The front of a cargo vehicle's hull, which pushes through brush and carries the lamps, camera, fans and sensors. 20 a year.

Datum: front face x = 0, belly underside z = 0, centreline y = 0.

- Fits between aluminium side plates with inner faces at y ±477. Their outline drops from z 469 to 180 at x 0, falls back to x 133 at z 0, then runs level.
- Meets the belly plate's edge at x 213.
- Two vents at y ±190, z 321: 116 opening, three M4 screws on a 150 circle, one at the top; behind each, a fan on four M4 at 105 square.
- Two lamps at y ±358, z 313: 136 x 68 body, a bracket 28 wide reaching 7 below it, M4 fixings 56 above and below centre.
- Camera at z 307: 20 hole, four M5 at 60 square.
- Plugs, 12 mm, at y 58 and -6, z 388.
- Two 30 mm sensors square to the sloping chin, at its mid-height, y ±257.

The profile has three flats, so I fold it from one sheet instead of welding three: two bends, of 36.5° and 53.5°, and no seam at the crease that meets the brush. 5052 aluminium, 3 mm thick, welds to the hull and takes a 4 mm inside radius.

The plate is 954 wide, to fit between the sides. Its lower flat runs 80 mm along the belly, so the weld to the belly plate lies on level sheet, away from the bend.

The openings are laser-cut in the flat; the holes for pressed-in nuts and studs are reamed in a jig. Camera and vent screws go into pressed-in clinch nuts, because the sheet is too thin for good threads. Fans and lamps hang on pressed-in studs, so their nuts are inside and nothing loose has to be held from the front. The vent's nut holes leave 14 mm of sheet to the 116 opening. The sensor holes are 30.5, which gives the threaded bodies a little room.

The part in CadQuery (millimetres):

```python
"""Nose plate, in the vehicle's coordinates: the brief's datum is at x = -1175, y = 0, z = 285 here."""

import math
import cadquery as cq

SHEET, SHEET_BEND = 3, 4
HULL_Y = 480  # half width
WALL_Y = HULL_Y - SHEET
NOSE_X = -1175
BELLY_Z, CREASE_Z, DECK_Z = 285, 465, 757
RAKE = 133  # the chin falls back so far
BELLY_LAP = 80  # the lower flat runs on so far, level with the belly plate
UNDER_Z = DECK_Z - SHEET
CLINCH = {4: (5.4, 7.9, 2), 5: (6.4, 8.7, 2), 6: (8.7, 11, 4)}  # clinch nuts: shank, body, height
VENT_PCD = 150
VENT_OPENING = 116
NOSE_VENT = (190, 606)  # y, z
LAMP_AT, LAMP_SIZE, LAMP_NOTCH, LAMP_STUD = (358, 598), (138, 70), (36, 8), 56
CAMERA_Z, CAMERA_HOLES = 592, 60
PLUG_Y, PLUG_Z, PLUG_D = (58, -6), 673, 12
SENSOR_Y, SENSOR_D = 257, 30
FAN_HOLES = 105
SIDES = (-1, 1)


def polar(r, degrees):
    return r * math.cos(math.radians(degrees)), r * math.sin(math.radians(degrees))


def ring(pcd, count, start=0):
    return [polar(pcd / 2, start + 360 * k / count) for k in range(count)]


def corners(dx, dy, at=(0, 0)):
    """A rectangular hole pattern; two holes if one pitch is 0."""
    return sorted({(at[0] + i * dx / 2, at[1] + j * dy / 2) for i in SIDES for j in SIDES})


def edges_at(points):
    """The edges across the plate whose middles are at two (x, z) points."""
    first, second = [cq.selectors.NearestToPointSelector((x, 0, z)) for x, z in points]
    return first + second


NOSE_LINE = [(NOSE_X, UNDER_Z), (NOSE_X, CREASE_Z), (NOSE_X + RAKE, BELLY_Z), (NOSE_X + RAKE + BELLY_LAP, BELLY_Z)]
CREASE_BEND = math.atan2(RAKE, CREASE_Z - BELLY_Z)
BELLY_BEND = math.pi / 2 - CREASE_BEND
INNER_LINE = [
    (NOSE_X + SHEET, UNDER_Z),
    (NOSE_X + SHEET, CREASE_Z + SHEET * math.tan(CREASE_BEND / 2)),
    (NOSE_X + RAKE + SHEET * math.tan(BELLY_BEND / 2), BELLY_Z + SHEET),
    (NOSE_X + RAKE + BELLY_LAP, BELLY_Z + SHEET),
]
NOSE = cq.Plane((NOSE_X, 0, 0), (0, -1, 0), (-1, 0, 0))
CHIN = cq.Plane((NOSE_X + RAKE / 2, 0, (CREASE_Z + BELLY_Z) / 2), (0, -1, 0), (BELLY_Z - CREASE_Z, 0, -RAKE))
NOSE_VENTS = [(s * NOSE_VENT[0], NOSE_VENT[1]) for s in SIDES]
LAMPS = [(s * LAMP_AT[0], LAMP_AT[1]) for s in SIDES]
VENT_SCREWS = ring(VENT_PCD, 3, 90)


def make_nose_plate():
    plate = (
        cq.Workplane("XZ")
        .polyline(NOSE_LINE + INNER_LINE[::-1])
        .close()
        .extrude(WALL_Y, both=True)
        .edges(edges_at(NOSE_LINE[1:3]))
        .fillet(SHEET_BEND + SHEET)
        .edges(edges_at(INNER_LINE[1:3]))
        .fillet(SHEET_BEND)
    )
    holes = (
        cq.Workplane(NOSE)
        .pushPoints(NOSE_VENTS)
        .circle(VENT_OPENING / 2)
        .pushPoints([(y + dy, z + dz) for y, z in NOSE_VENTS for dy, dz in VENT_SCREWS])
        .circle(CLINCH[4][0] / 2)
        .pushPoints([p for vent in NOSE_VENTS for p in corners(FAN_HOLES, FAN_HOLES, vent)])
        .circle(4 / 2)  # clinch studs for the fan
        .pushPoints([p for lamp in LAMPS for p in corners(0, 2 * LAMP_STUD, lamp)])
        .circle(4 / 2)
        .pushPoints([(0, CAMERA_Z)])
        .circle(10)
        .pushPoints(corners(CAMERA_HOLES, CAMERA_HOLES, (0, CAMERA_Z)))
        .circle(CLINCH[5][0] / 2)
        .pushPoints([(-y, PLUG_Z) for y in PLUG_Y])
        .circle(PLUG_D / 2)
        .extrude(-SHEET)
    )
    lamps = cq.Workplane(NOSE).pushPoints(LAMPS).rect(*LAMP_SIZE).extrude(-SHEET).edges("|X").fillet(8)
    notches = (
        cq.Workplane(NOSE)
        .pushPoints([(y, z - LAMP_SIZE[1] / 2) for y, z in LAMPS])
        .rect(LAMP_NOTCH[0], 2 * LAMP_NOTCH[1])
        .extrude(-SHEET)
        .edges("|X")
        .fillet(3)
    )
    sensors = (
        cq.Workplane(CHIN)
        .pushPoints(corners(2 * SENSOR_Y, 0))
        .circle(SENSOR_D / 2 + 0.25)
        .extrude(-SHEET)
    )
    return plate.cut(holes).cut(lamps).cut(notches).cut(sensors)


result = make_nose_plate()
```
